The upper cabinet of a hotel robot needs a washable inside, open to the front. It holds 6 kg of goods measuring 270 x 300 x 160 mm (wide, deep, high).

Datum: middle of the shelf's top, level with the front faces of the posts.

- Posts: 20 mm wide at x = ±175, with M4 threads 41.5 and 153.5 mm up. It slides in from the front.
- It rests on the shelf at the front and on two 3 mm feet at x = ±115, 286 mm back.
- Room: x = ±160 between the posts, 197 mm up to the door drive, 344 mm back to a cable lip.
- An 8 mm high rubber sill is bonded across the mouth; behind it half a litre of drink must stay.
- Electronics lie close by, so V-0 is required.
- 1,000 a year.

A seamless tub holds a spill, and a moulding gives one without joints: ABS V0, 3 mm thick, drawn off forward.

The inside is 302 mm wide and 182 mm high at the back, and 337 mm deep. This nearly fills the room and leaves the goods slack on every side.

The mould needs draft, and 0.6 degrees does a second job. The underside rises toward the back and is 3 mm clear of the shelf just where the feet stand, so the tub rests at front and back. The floor falls toward the mouth, where the sill dams it. The pool averages over 6 mm deep on about 305 x 330 mm, or 0.6 litre.

Flange wings reach out to 370 mm overall and lie on the posts, with four 4.5 mm holes for the screws. The inside corners are rounded, 5 mm along the sides and 3 mm at the back, so they wipe clean.

The part in FreeCAD (millimetres):

```python
"""Upper liner. Its origin is the middle of the mouth, at the back of the flange: 97.5 mm above the brief's datum. y points forward, out of the mouth, and z up."""

import math
import FreeCAD as App
import Part
from FreeCAD import Vector

WALL = 3.0
COVE_R = WALL / 2  # at the roots of the flange wings, behind them
POST = 20
POST_X = 175
LINER_W, LINER_DEPTH, LINER_HS, LINER_WALL, LINER_DRAFT = 302, 337, (252, 182), 3, 0.6
LINER_SCREW_MARGIN = 35
INNER_X = POST_X - POST / 2  # the posts' inner faces


def tan(degrees):
    return math.tan(math.radians(degrees))


def outline(w, h, radius, y):
    """A rectangle with rounded corners, as a wire square to the y axis."""
    arcs = []
    for i, (sx, sz) in enumerate([(-1, -1), (1, -1), (1, 1), (-1, 1)]):
        centre = Vector(sx * (w / 2 - radius), y, sz * (h / 2 - radius))
        angles = [math.radians(180 + 90 * i + turn) for turn in (0, 45, 90)]
        arcs.append([centre + Vector(radius * math.cos(a), 0, radius * math.sin(a)) for a in angles])
    edges = []
    for arc, after in zip(arcs, arcs[1:] + arcs[:1]):
        edges += [Part.Arc(*arc).toShape(), Part.LineSegment(arc[2], after[0]).toShape()]
    return Part.Wire(edges)


def liner_tub(height, grow):
    def section(y):
        spread = grow + (y + LINER_DEPTH - LINER_WALL) * tan(LINER_DRAFT)
        return outline(LINER_W + 2 * spread, height + 2 * spread, 5 + grow, y)
    back = LINER_WALL - LINER_DEPTH - grow
    tub = Part.makeLoft([section(back), section(2 * LINER_WALL - grow)], True, True)
    return tub.makeFillet(3 + grow, [e for e in tub.Edges if e.CenterOfMass.y < back + 0.1])


k = 1

tub = liner_tub(LINER_HS[k], LINER_WALL)
flange = Part.Face(outline(2 * POST_X + POST, LINER_HS[k] - 10, 6, 0)).extrude(Vector(0, LINER_WALL, 0))
tub = tub.fuse(flange).removeSplitter()

roots = [e for e in tub.Edges if abs(e.CenterOfMass.y) < 0.1 and abs(e.CenterOfMass.x) < INNER_X]
tub = tub.makeFillet(COVE_R, roots)
tub = tub.cut(liner_tub(LINER_HS[k], 0))

screw_z = LINER_HS[k] / 2 - LINER_SCREW_MARGIN
holes = [Part.makeCylinder(4.5 / 2, 20, Vector(x, -10, z), Vector(0, 1, 0))
         for x in (-POST_X, POST_X) for z in (-screw_z, screw_z)]
tub = tub.cut(holes)

result = tub
Part.show(result)
```
